- Hangs a kerosene lamp on a wall from one nail, with a head of up to 12 mm, and carries the reflector behind the flame.
- Datum: the plane that the fount stands on, at its axis; y points to the wall, z up.
- Glass fount: 115 mm across at z 15, 101 mm at the waist from z 26.5 to 41.5, 112 mm at z 50. A 13 mm wide steel strap, centred at z 34, will tie this part to the waist.
- Reflector: 93 mm across, rim 15 mm deep, centre near z 152. Its rim can be cut to suit. It must not slide up or down.
- Chimney: 84 mm across at its widest, near z 177. It needs 5 mm to the reflector and 30 mm to the wall.
- Filled lamp: 9.3 N, centre of mass at y 3. The part must carry four times that.
- The lamp must resist swivelling when its knob, at x -37, is touched. On a table, this part must not touch the top.
- Depth: nothing beyond y 100.
- 100,000 a year.

One wire can be nail loop, reflector rails, legs and wall feet. I use 2.5 mm spring steel, bent on a wire former and blackened.

The feet end at y 82.5, which leaves 40 mm from chimney to wall. With the nail at y 75, z 215, the wall pushes with 37 x 72 / 203 = 13 N at four times the weight. Bending is worst at the strap: (13 x 181 - 37 x 22) / 2 = 770 N mm a leg, or about 500 MPa in a wire that yields near 1,200.

Each leg is cranked into the waist, so the strap cannot slip along it, and bears on both bulges, so the fount cannot tilt. The feet are splayed to 50 mm, twice the legs' spacing, which doubles the resistance to swivelling. The wire's lowest bends stay about 9 mm above a table.

The upper part leans back 7 degrees, away from the chimney. Its rails close from 20 to 12 mm apart, so a slotted reflector wedges on them. The loop, 14 mm inside, is spread after the reflector is on, and blocks its way back.

The model, in FreeCAD:

```python
"""Hanger."""

import FreeCAD as App
import Part
from FreeCAD import Vector
from math import cos, radians, sin, tan

WIRE_D, WIRE_BEND, LEAN = 2.5, 5, 7
LEG_X, LEG_Y, KINK_Y, KINK_Z = 12.5, 55.8, 59.5, 91
CRANK_Y, HEEL_Y = 52.5, 57.2
CRANK = [(HEEL_Y, 8), (HEEL_Y, 21), (CRANK_Y, 26), (CRANK_Y, 42), (LEG_Y, 48.2)]
FOOT_X, FOOT = 25, [(82.5, 12.5), (68, 14)]
LEG = [*((FOOT_X, y, z) for y, z in FOOT), *((LEG_X, y, z) for y, z in [*CRANK, (LEG_Y, 67)]), (11, 55, 79)]
UPPER = App.Placement(Vector(0, KINK_Y, KINK_Z), App.Rotation(Vector(1, 0, 0), 90 - LEAN))
KINK_X, THROAT_X, THROAT_H = 10, 6, 106.5
LOOP_R, LOOP_FLARE = 8.3, 12


def polar(r, angle):
    return r * cos(radians(angle)), r * sin(radians(angle))


def bent_wire(points, radius):
    """The edges of a polyline with its corners rounded."""
    edges = []
    start = points[0]
    for before, corner, after in zip(points, points[1:], points[2:]):
        d1 = (corner - before).normalize()
        d2 = (after - corner).normalize()
        half = d1.getAngle(d2) / 2
        setback = radius * tan(half)
        bend_start = corner - d1 * setback
        bend_end = corner + d2 * setback
        middle = corner + (d2 - d1).normalize() * (radius / cos(half) - radius)
        edges.append(Part.LineSegment(start, bend_start).toShape())
        edges.append(Part.Arc(bend_start, middle, bend_end).toShape())
        start = bend_end
    edges.append(Part.LineSegment(start, points[-1]).toShape())
    return edges


def hanger_path():
    """The wire's centre line, from one foot over the loop to the other; the loop flares from its throat."""
    side, drop = polar(LOOP_R, LOOP_FLARE)
    rise = (side - THROAT_X) * cos(radians(LOOP_FLARE)) / sin(radians(LOOP_FLARE))
    upper = [(KINK_X, 0), (THROAT_X, THROAT_H), (side, THROAT_H + rise), (0, THROAT_H + rise + drop + LOOP_R)]
    *leg, top = [*(Vector(*p) for p in LEG), *(UPPER.multVec(Vector(x, y, 0)) for x, y in upper)]
    other = [Vector(-p.x, p.y, p.z) for p in leg[::-1]]
    return Part.Wire(
        [
            *bent_wire(leg, WIRE_BEND),
            Part.Arc(leg[-1], top, other[0]).toShape(),
            *bent_wire(other, WIRE_BEND),
        ]
    )


path = hanger_path()
foot, heel = Vector(*LEG[0]), Vector(*LEG[1])

profile = Part.Wire([Part.makeCircle(WIRE_D / 2, foot, heel - foot)])
result = path.makePipeShell([profile], True, False)
Part.show(result)
```
